A small quadcopter needs a bumper at each of its four arm ends, 800,000 a year, that meets a flat wall before the blades do, takes a level push of about 4 N in a slow bump and can be changed by hand after a hard one. Measured from the rotor's axis, x outward along the arm and z up from the floor, the blades sweep a radius of 33 mm above z = 26.4, and the arm's end wall is at x = 7.1. From there to x = 12.6 the arm's tip is an I-section: a lip 7.2 wide from z = 17.3, a web 4.0 wide from 18.3 and a flange 5.5 wide from 19.5 to 20.4, whose edges have notches 0.35 deep with their steep side near x = 11; on the flange lies a lamp cover 5.4 wide and up to z = 21.9 that must carry no load.

The bumper is a cheap spare, so it is one ABS moulding that plugs on without tools.

A curved bar at a radius of 46.5 stands 11.8 outside the blades. Two rails carry it and pass under the blades, with their tops no higher than 23.3 there, before they rise to the bar. A slanting brace ties them.

Inside each rail a ledge runs in the tip's groove. Only a 1.0 pad at each end is tight, by 0.02, which removes play without a hard push. Barbs 0.3 high click into the notches, with a 20° lead and a 35° back. An arch over the lamp cover clears it by 0.05.

The rails are slender, 1.2 wide and about 1.5 thick at x = 33. A 4 N push on the bar's middle acts 6.6 above that point: 26 N mm on two rails gives about 30 MPa, under ABS's yield. A push on the bar's end loads them harder and has to be tested.

The model, in FreeCAD:

```python
"""Guard."""

import math
import FreeCAD as App
import Part
from FreeCAD import Vector

SEAM = 19.5  # underside of the tip's flange
RIB = 1.1
SQUEEZE = 0.03  # how far a barb's back is drawn into the steep side of its notch
LEAD_IN = 0.3
ARM_END = 7.1
HUB_TOP = 34
TIP_END = 12.6
TIP_LIP_W = 7.2
TIP_FOOT = 17.3
TIP_FLOOR = 18.3
TIP_WEB_W = 4.0
TIP_FLANGE_W = 5.5
TIP_TOP = 20.4
COVER_TOP = 21.9
COVER_ROUND = 1.3
LEDGE_PLAY, LEDGE_PAD_L, LEDGE_GRIP, LEDGE_RELIEF = 0.04, 1.0, 0.02, 0.12  # a pad at each end of a ledge is tight in the groove
BARB_X, BARB_L, BARB_RISE, BARB_LEAD, BARB_BACK = 11.0, 0.4, 0.3, 20, 35  # the barbs click in at 8 N and hold 14 N, at 1.6% strain
RAIL_OUT, RAIL_IN, RAIL_FLARE_X, RAIL_FLARE = 4.0, TIP_FLANGE_W / 2 + LEDGE_PLAY, 33, 1.3
COLLAR_L, GUARD_COLLAR_TOP, COLLAR_ROUND = 1.0, 23.0, 2.7
BAR_R, BAR_W, BAR_HALF_ANGLE = 46.5, 1.7, 19.7
BRACE_X, BRACE_ANGLE = 27.8, 30
GUARD_ROWS = [(ARM_END - 0.5, 18.4, 20.9), (13, 18.4, 21.1), (20, 19.2, 21.5), (28, 20.3, 22.2), (33, 21.7, 23.3), (36.3, 23.4, 25.1), (38.8, 25.7, 27.5), (41.1, 27.8, 29.4), (43.3, 28.4, 29.9), (48, 28.4, 29.9)]


def slope(degrees):
    return math.tan(math.radians(degrees))


def row_at(rows, x):
    """The row at x, on curves that pass through the given rows and never overshoot them."""
    steps = [b[0] - a[0] for a, b in zip(rows, rows[1:])]
    rates = [[(v - u) / h for u, v in zip(a, b)] for a, b, h in zip(rows, rows[1:], steps)]
    slopes = [rates[0], *([2 * p * q / (p + q) if p * q > 0 else 0 for p, q in zip(a, b)] for a, b in zip(rates, rates[1:])), rates[-1]]
    k = min(max(sum(r[0] <= x for r in rows) - 1, 0), len(steps) - 1)
    h = steps[k]
    t = (x - rows[k][0]) / h
    return [(1 + 2 * t) * (1 - t) ** 2 * a + t * (1 - t) ** 2 * h * p + t * t * (3 - 2 * t) * b + t * t * (t - 1) * h * q
            for a, b, p, q in zip(rows[k], rows[k + 1], slopes[k], slopes[k + 1])]


def stations(first, last, count):
    return [first + (last - first) * k / (count - 1) for k in range(count)]


def prism(points, direction):
    return Part.Face(Part.makePolygon(points + points[:1])).extrude(direction)


def arc(centre, a, b):
    """The shorter arc about centre from a to b."""
    middle = (a - centre) + (b - centre)
    middle.normalize()
    return Part.Arc(a, centre + middle * (a - centre).Length, b).toShape()


def hood(width, top, radius, start, end, foot=SEAM):
    """A round-shouldered bar along an arm's tip."""
    bar = Part.makeBox(end - start, width, top - foot, Vector(start, -width / 2, foot))
    shoulders = [e for e in bar.Edges if e.CenterOfMass.z > top - 0.01 and abs(e.CenterOfMass.y) > width / 4]
    return bar.makeFillet(radius, shoulders)


def barb(back=0.0, longer=0.0, deeper=0.0):
    """The outline of the guard's barb on the +y side, which is also that of its notch: a shallow lead inboard, a steep back outboard."""
    crest, high = TIP_FLANGE_W / 2 - BARB_RISE, BARB_RISE + 0.3
    front, rear = BARB_X - BARB_L - longer, BARB_X + back
    return [(rear - deeper / slope(BARB_BACK), crest - deeper), (rear + high / slope(BARB_BACK), crest + high), (front - high / slope(BARB_LEAD), crest + high), (front, crest - deeper)]


def guard_line(column, lift=0.0):
    """The underside (1) or top (2) of the guard, seen from the side."""
    return [Vector(x, 0, row_at(GUARD_ROWS, x)[column] + lift) for x in stations(GUARD_ROWS[0][0], GUARD_ROWS[-1][0], 28)]


def collar_opening(start=ARM_END - 1):
    return hood(2 * RAIL_IN, COVER_TOP + 0.05, COVER_ROUND + 0.05, start, ARM_END + COLLAR_L + 0.1, TIP_FOOT)


def guard_ledges():
    """A ledge inside each rail, tight in the tip's groove. Its barb bears on the ramp of its notch, and so draws the guard against the arm."""
    top, inner = SEAM + LEDGE_GRIP, TIP_WEB_W / 2 + LEDGE_PLAY
    low, a, b = top - LEDGE_RELIEF, ARM_END + LEDGE_PAD_L, TIP_END - LEDGE_PAD_L
    outline = [(ARM_END + LEAD_IN, TIP_FLOOR), (TIP_END, TIP_FLOOR), (TIP_END, top), (b, top), (b - LEAD_IN, low), (a + LEAD_IN, low), (a, top), (ARM_END + LEAD_IN, top),
               (ARM_END, top - LEAD_IN), (ARM_END, TIP_FLOOR + LEAD_IN)]
    ledge = prism([Vector(x, inner, z) for x, z in outline], Vector(0, TIP_LIP_W / 2 - inner, 0))
    catch = prism([Vector(x, y, SEAM - 0.5) for x, y in barb(back=SQUEEZE)], Vector(0, 0, TIP_TOP - 0.1 - SEAM + 0.5))
    ledge = ledge.fuse(catch).removeSplitter()
    return ledge.fuse(ledge.mirror(Vector(0, 0, 0), Vector(0, 1, 0)))


def rail_flare(y, rise, side, fillet=2.4):
    """One side of a rail's flare, with the fillet into the bar's inner face: its edges, and where it meets the bar.

    The fillet lies outside the flare's arc (side 1) or inside it (side -1).
    """
    start = Vector(RAIL_FLARE_X, y, 0)
    run = BAR_R - BAR_W / 2 - RAIL_FLARE_X
    radius = (run ** 2 + rise ** 2) / (2 * rise)
    hub = start + Vector(0, radius, 0)
    # the fillet's centre, from its distances to the bar's centre and to the hub
    far, reach, d = BAR_R - BAR_W - fillet, radius + side * fillet, hub.Length
    along = (far ** 2 - reach ** 2 + d ** 2) / (2 * d)
    across = math.sqrt(far ** 2 - along ** 2)
    centre = Vector((hub.x * along + hub.y * across) / d, (hub.y * along - hub.x * across) / d, 0)
    on_rail = hub + (centre - hub) * (radius / reach)
    on_bar = centre * ((BAR_R - BAR_W) / far)
    return [arc(hub, start, on_rail), arc(centre, on_rail, on_bar)], on_bar


root, under, top = ARM_END, guard_line(1), guard_line(2)
lower, upper = Part.BSplineCurve(), Part.BSplineCurve()
lower.interpolate(under)
upper.interpolate(top)
side_view = Part.Face(Part.Wire([
    lower.toShape(),
    Part.LineSegment(under[-1], top[-1]).toShape(),
    upper.toShape(),
    Part.LineSegment(top[0], under[0]).toShape(),
]))
sweep_up = side_view.extrude(Vector(0, BAR_R / 2, 0)).fuse(side_view.extrude(Vector(0, -BAR_R / 2, 0)))

# the bar and its rails, seen from above
origin = Vector(0, 0, 0)
angle = math.radians(BAR_HALF_ANGLE)
bar_end = Vector(math.cos(angle), math.sin(angle), 0)
bar_in, bar_out = bar_end * (BAR_R - BAR_W), bar_end * BAR_R
inner_flare, inner_foot = rail_flare(RAIL_IN, RAIL_FLARE, 1)
outer_flare, outer_foot = rail_flare(RAIL_OUT, RAIL_FLARE + 0.3, -1)
rail = [Vector(RAIL_FLARE_X, RAIL_IN, 0), Vector(root, RAIL_IN, 0), Vector(root, RAIL_OUT, 0), Vector(RAIL_FLARE_X, RAIL_OUT, 0)]
half = inner_flare[::-1] + [Part.LineSegment(a, b).toShape() for a, b in zip(rail, rail[1:])] + outer_flare
half += [arc(origin, outer_foot, bar_in), Part.LineSegment(bar_in, bar_out).toShape()]
other_half = [e.mirror(origin, Vector(0, 1, 0)) for e in reversed(half)]
outer_face = arc(origin, bar_out, Vector(bar_out.x, -bar_out.y, 0))
inner_face = arc(origin, Vector(inner_foot.x, -inner_foot.y, 0), inner_foot)
plan = Part.Face(Part.Wire(half + [outer_face] + other_half + [inner_face]))

guard = plan.extrude(Vector(0, 0, HUB_TOP))
guard = guard.makeFillet(0.4, [e for e in guard.Edges if e.BoundBox.ZLength > HUB_TOP / 2 and abs(e.CenterOfMass.y) > 3 * RAIL_OUT])
brace_l = (RAIL_IN + RAIL_OUT - 0.2) / math.cos(math.radians(BRACE_ANGLE))
brace = Part.makeBox(RIB, brace_l, HUB_TOP, Vector(-RIB / 2, -brace_l / 2, 0))
brace.Placement = App.Placement(Vector(BRACE_X, 0, 0), App.Rotation(Vector(0, 0, 1), -BRACE_ANGLE)) * brace.Placement
guard = guard.fuse(brace).removeSplitter()
guard = guard.common(sweep_up)
guard = guard.fuse(hood(2 * RAIL_OUT, GUARD_COLLAR_TOP, COLLAR_ROUND, root, ARM_END + COLLAR_L, GUARD_ROWS[0][1] + 0.05)).removeSplitter()
guard = guard.cut(collar_opening())
guard = guard.fuse(guard_ledges()).removeSplitter()

result = guard
Part.show(result)
```
